This housing joins a wheelchair's seat column, its worm drive and the chair. Datum: column axis and front face; depths run rearward.

- Chair bracket: plane 32 from the axis; M8 pairs 38, 43, 38 apart at depths 10, 25, 48.
- Front: spigot 38 × 3; six M5 on radius 24.5, first at 30°.
- On the axis: thrust bearing 28 across, seated at depth 7; bearing 28 × 8 from depth 11; wheel 43 across, mid-depth 27.
- Rear cover, flush at depth 54: spigot 44; flange 48 across with tabs 25 wide, 61 overall; 4.5 thick with gasket; four M4 at ±7, ±25.
- Worm axis: depth 27, and 27 from the column axis, away from the bracket. Motor neck: face 29 out, spigot 30 × 7. Bearings 24 × 5 behind it, and 19 × 6 from 14 beyond the column axis. Three M5 at radius 21: away from the bracket, 72° rearward, 114° forward.

Load: 1,500 N, 150 off axis, and 300 N sideways, 639 ahead and 500 off axis. 300 yearly.

Bores from three directions must meet true in one housing. I mill it from 6061 bar: 300 a year would not repay a casting die, and aluminium keeps it light.

The body is 58 × 54 × 90, enough to surround both axes. A 44 room takes the wheel, with 0.5 all round. The thrust seat is bored 28.02, so that its washer can centre itself on the balls; the ball bearing's seat is 27.98, a light press. A 20 hole between them leaves the shoulders that carry the load.

The worm's bore steps down from the motor side, 30, 24, 20.5 and 19, so everything enters from there. The three long M5 screws have their heads sunk in the opposite face.

With load and push both away from the bracket, it sees 1,500 × 0.182 + 300 × 0.693 = 481 N m, and the hardest-pulled M8 about 3.8 kN, or 4.7 with the twist of 300 × 0.5 = 150 N m. Threads 10 deep in blind holes carry that and keep the grease in.

CAD program (FreeCAD, mm):

```python
"""Gear block."""

import FreeCAD as App
import Part
from FreeCAD import Vector
from math import acos, cos, degrees, hypot, radians, sin, tan

BEARING_PRESS, SMALL_BEARING_PRESS = 0.02, 0.01
LEAD_IN, EDGE = 0.5, 0.3
CLEARANCE = {4: 4.5, 5: 5.5}
TAP_DRILL = {4: 3.3, 5: 4.2, 6: 5, 8: 6.8, 12: 10.2}
M5_BORE_D = 9.5
DRILL_POINT = 140
BLOCK_W, BLOCK_L, BLOCK_TOP = 58, 54, 32
BLOCK_H = 90
BLOCK_EDGE = 0.5
MOUNT_HOLES = [(side * x, at) for x, at in ((19, -48), (21.5, -25), (19, -10)) for side in (-1, 1)]
MOUNT_MOUTH = 9.6
MOUNT_THREAD, MOUNT_DRILL = 10, 12
WORM_AT = -BLOCK_L / 2
GEAR_ROOM_D, GEAR_ROOM_AT = 44, -20
JOURNAL_HOLE_D, WORM_ROOM_D = 20, 20.5
TIP_ROOM_D, TIP_ROOM_L = 14, 4.5
MODULE = 1
WHEEL_TEETH = 40
WORM_PITCH_D, WHEEL_PITCH_D = 14, MODULE * WHEEL_TEETH
CENTRES = (WORM_PITCH_D + WHEEL_PITCH_D) / 2
WHEEL_HUB_L = 16
HUB_BEARING_D = 24
HUB_BEARING_W = 5
TIP_BEARING_D = 19
TIP_BEARING_W = 6
TIP_BEARING_X, WORM_FLOAT = 14, 0.2
BEARING_D = 28
BEARING_W = 8
THRUST_D = 28
THRUST_AT = -7
BEARING_SEAT_D = BEARING_D - BEARING_PRESS  # 28 N7
THRUST_SEAT_D = THRUST_D + 0.02  # 28 H8, so that the housing washer centres itself on the balls
WHEEL_AT = WORM_AT - WHEEL_HUB_L / 2
FRONT_BEARING_AT = WHEEL_AT + WHEEL_HUB_L
COVER_D = 48
COVER_T = 4
COVER_TAB_W, COVER_TAB_L, COVER_CORNER = 25, 61, 5.5
COVER_GAP = 0.15
GASKET_T = 0.5
COVER_SCREWS = [(x, y) for y in (-25, 25) for x in (-7, 7)]
COVER_THREAD = 9
COVER_DRILL = 11
NECK_SPIGOT_D, NECK_SPIGOT_L = 30, 7
NECK_SCREW_R, NECK_SCREW_ANGLES = 21, (-114, 0, 72)  # they surround the axis, and pass wheel, cover and collar screws
NECK_HEAD_DEPTH = 5
COLLAR_PILOT_D, COLLAR_PILOT_L = 38, 3
COLLAR_SCREWS = 6
COLLAR_SCREW_R = 24.5
COLLAR_THREAD = 12.5
COLLAR_DRILL = 14.5


def polar(radius, angle, centre=(0, 0)):
    return centre[0] + radius * cos(radians(angle)), centre[1] + radius * sin(radians(angle))


COLLAR_HOLES = [polar(COLLAR_SCREW_R, 30 + n * 360 / COLLAR_SCREWS) for n in range(COLLAR_SCREWS)]
NECK_HOLES = [polar(NECK_SCREW_R, angle) for angle in NECK_SCREW_ANGLES]


def chamfered(corners):
    """A turned contour as (diameter, z) points, from corners (diameter, z) or (diameter, z, chamfer)."""
    points = []
    for n, (d, z, *size) in enumerate(corners):
        if not size:
            points.append((d, z))
            continue
        for other_d, other_z, *_ in (corners[n - 1], corners[(n + 1) % len(corners)]):
            share = size[0] / hypot((other_d - d) / 2, other_z - z)
            points.append((d + (other_d - d) * share, z + (other_z - z) * share))
    return points


def turned(corners):
    """The contour revolved about z."""
    points = [Vector(d / 2, 0, z) for d, z in chamfered(corners)]
    section = Part.Face(Part.makePolygon(points + points[:1]))
    return section.revolve(Vector(0, 0, 0), Vector(0, 0, 1), 360)


def point_depth(d):
    return d / 2 / tan(radians(DRILL_POINT / 2))


def tapped_hole(size, thread, drilled, mouth=None):
    """A blind tapped hole, from z = 0 downward."""
    drill = TAP_DRILL[size]
    rim = [(mouth, 0), (size, (size - mouth) / 2)] if mouth else [(size, 0)]
    return turned([(0, 0), *rim, (size, -thread), (drill, -thread), (drill, -drilled), (0, -drilled - point_depth(drill))])


def cover_outline(grown=0.0):
    """A disc with a tab for two screws above and below."""
    corner = (COVER_TAB_W / 2 - COVER_CORNER, COVER_TAB_L / 2 - COVER_CORNER)
    corner_arc = [polar(COVER_CORNER + grown, angle, corner) for angle in (0, 45, 90)]
    # The hollow fillet touches both the disc and the side of the tab
    hollow_r = COVER_D / 2 + COVER_CORNER
    slope = degrees(acos((COVER_TAB_W / 2 + COVER_CORNER) / hollow_r))
    hollow = polar(hollow_r, slope)
    hollow_arc = [polar(COVER_CORNER - grown, angle, hollow) for angle in (180 + slope, 180 + slope / 2, 180)]
    # Half the outline: over the upper tab, then down the left of the disc
    quarter = hollow_arc + corner_arc
    half = quarter + [(-x, y) for x, y in reversed(quarter)]
    half += [(-COVER_D / 2 - grown, 0), (-quarter[0][0], -quarter[0][1])]
    edges = []
    for side in (1, -1):
        p = [Vector(side * x, side * y, 0) for x, y in half]
        edges += [
            Part.Arc(p[0], p[1], p[2]).toShape(),
            Part.makeLine(p[2], p[3]),
            Part.Arc(p[3], p[4], p[5]).toShape(),
            Part.makeLine(p[5], p[6]),
            Part.Arc(p[6], p[7], p[8]).toShape(),
            Part.makeLine(p[8], p[9]),
            Part.Arc(p[9], p[10], p[11]).toShape(),
            Part.Arc(p[11], p[12], p[13]).toShape(),
        ]
    return Part.Face(Part.Wire(edges))


def placed(shape, plane, x=0, y=0, z=0):
    """The shape moved to a point of a plane."""
    return shape.transformed((plane * App.Placement(Vector(x, y, z), App.Rotation())).toMatrix())


NECK_SEAT_L, WORM_ROOM_L = NECK_SPIGOT_L + LEAD_IN, BLOCK_W / 2 + TIP_BEARING_X
HUB_SEAT_L, TIP_SEAT_D = HUB_BEARING_W + WORM_FLOAT, TIP_BEARING_D - SMALL_BEARING_PRESS

top = App.Placement(Vector(0, BLOCK_TOP, 0), App.Rotation(Vector(1, 0, 0), Vector(0, 0, -1), Vector(0, 1, 0), "ZXY"))
motor_side = App.Placement(Vector(-BLOCK_W / 2, -CENTRES, WORM_AT), App.Rotation(Vector(0, -1, 0), Vector(0, 0, 1), Vector(-1, 0, 0), "ZXY"))
far_side = App.Placement(Vector(BLOCK_W / 2, -CENTRES, WORM_AT), App.Rotation(Vector(0, -1, 0), Vector(0, 0, -1), Vector(1, 0, 0), "ZXY"))
rear = App.Placement(Vector(0, 0, -BLOCK_L), App.Rotation(Vector(1, 0, 0), Vector(0, -1, 0), Vector(0, 0, -1), "ZXY"))

block = Part.makeBox(BLOCK_W, BLOCK_H, BLOCK_L, Vector(-BLOCK_W / 2, BLOCK_TOP - BLOCK_H, -BLOCK_L))
block = block.makeChamfer(BLOCK_EDGE, block.Edges)

# Six M8 holes for the chair's bracket
for x, at in MOUNT_HOLES:
    block = block.cut(placed(tapped_hole(8, MOUNT_THREAD, MOUNT_DRILL, MOUNT_MOUTH), top, x, -at))

# Cover recess, gear room and the seat of bearing 7001
block = block.cut(placed(cover_outline(COVER_GAP).extrude(Vector(0, 0, -COVER_T - GASKET_T)), rear))
for x, y in COVER_SCREWS:
    block = block.cut(placed(tapped_hole(4, COVER_THREAD, COVER_DRILL), rear, x, y, -COVER_T - GASKET_T))
recess_at, seat_at, pilot_at = COVER_T + GASKET_T - BLOCK_L, FRONT_BEARING_AT + BEARING_W, -COLLAR_PILOT_L - LEAD_IN
block = block.cut(turned([
    (0, recess_at), (GEAR_ROOM_D + 2 * EDGE, recess_at), (GEAR_ROOM_D, recess_at + EDGE), (GEAR_ROOM_D, GEAR_ROOM_AT),
    (BEARING_SEAT_D, GEAR_ROOM_AT, LEAD_IN), (BEARING_SEAT_D, seat_at), (JOURNAL_HOLE_D, seat_at), (JOURNAL_HOLE_D, THRUST_AT),
    (THRUST_SEAT_D, THRUST_AT), (THRUST_SEAT_D, pilot_at, LEAD_IN), (COLLAR_PILOT_D, pilot_at),
    (COLLAR_PILOT_D, -LEAD_IN), (COLLAR_PILOT_D + 2 * LEAD_IN, 0), (0, 0)]))
for x, y in COLLAR_HOLES:
    block = block.cut(tapped_hole(5, COLLAR_THREAD, COLLAR_DRILL).translated(Vector(x, y, 0)))

# Seats of the neck and the worm's two bearings, and the three screws that draw the motor on
hub_end, tip_end = NECK_SEAT_L + HUB_SEAT_L, WORM_ROOM_L + TIP_BEARING_W
block = block.cut(placed(turned([
    (0, 0), (NECK_SPIGOT_D + 4 * LEAD_IN, 0), (NECK_SPIGOT_D, -2 * LEAD_IN), (NECK_SPIGOT_D, -NECK_SEAT_L),
    (HUB_BEARING_D, -NECK_SEAT_L, LEAD_IN), (HUB_BEARING_D, -hub_end), (WORM_ROOM_D, -hub_end), (WORM_ROOM_D, -WORM_ROOM_L),
    (TIP_SEAT_D, -WORM_ROOM_L, LEAD_IN), (TIP_SEAT_D, -tip_end), (TIP_ROOM_D, -tip_end),
    (TIP_ROOM_D, -tip_end - TIP_ROOM_L), (0, -tip_end - TIP_ROOM_L)]), motor_side))
for x, y in NECK_HOLES:
    for d, depth in ((CLEARANCE[5], BLOCK_W), (M5_BORE_D, NECK_HEAD_DEPTH)):
        block = block.cut(placed(Part.makeCylinder(d / 2, depth, Vector(0, 0, -depth)), far_side, x, y))

result = block.removeSplitter()
Part.show(result)
```
